A steel weight lies directly under the motor board of a small robot, and something must keep the two apart electrically while they are clamped together. The board is 22 × 30 mm. Measured from its centre, both the steel and this piece must leave room for two sockets under the board: from x ±6.3 outward, between y −2.4 and 7.2. Two charging studs at 5 V, 3.5 mm across, come through at x ±5, y −9.7, where the steel has 5.9 mm holes. Height is scarce in this stack. The robot is shaken and dropped, and 200,000 are made a year.

At 5 V any film insulates; what matters is that solder points don't pierce it under clamping and that it takes little height. A 0.3 mm PET sheet does both, and a steel-rule die cuts outline and holes in one stroke.

The outline is the board's own 22 × 30 mm with the two side notches for the sockets. Inner and outer corners are rounded, 0.8 and 1 mm, so that the film doesn't start to tear there.

The stud holes are 4.4 mm. That clears the studs by 0.45 mm all round, yet is smaller than the holes in the steel, so the film laps their edges by 0.75 mm and no bare steel faces the board next to a live stud. The film is glued to the weight, and both go in as one.

The model, in CadQuery:

```python
"""Insulator."""

import cadquery as cq

FILM_T = 0.3
STUDS = ((5, -9.7), (-5, -9.7))
FILM_HOLE_D = 4.4
MOTOR_BOARD = (22, 30, 0.8)
LEAD_Y = 2.4
PLUG_BAY_X, PLUG_BAY_W = (6.3, 16.4), 9.6  # the ballast leaves this room for a socket and its lead

x = MOTOR_BOARD[0] / 2

film = (
    cq.Workplane("XY")
    .rect(*MOTOR_BOARD[:2])
    .extrude(FILM_T)
    # plug bays, open to both sides
    .faces(">Z")
    .workplane()
    .pushPoints([(x, LEAD_Y), (-x, LEAD_Y)])
    .rect(2 * (x - PLUG_BAY_X[0]), PLUG_BAY_W)
    .cutThruAll()
)

# inner corners of the bays, then the outer corners
film = film.edges("|Z").filter(lambda e: abs(e.Center().x) < PLUG_BAY_X[0] + 0.1).fillet(0.8)
film = film.edges("|Z and (<X or >X)").fillet(1)

film = film.faces(">Z").workplane(origin=(0, 0, FILM_T)).pushPoints(STUDS).hole(FILM_HOLE_D)

result = film
```
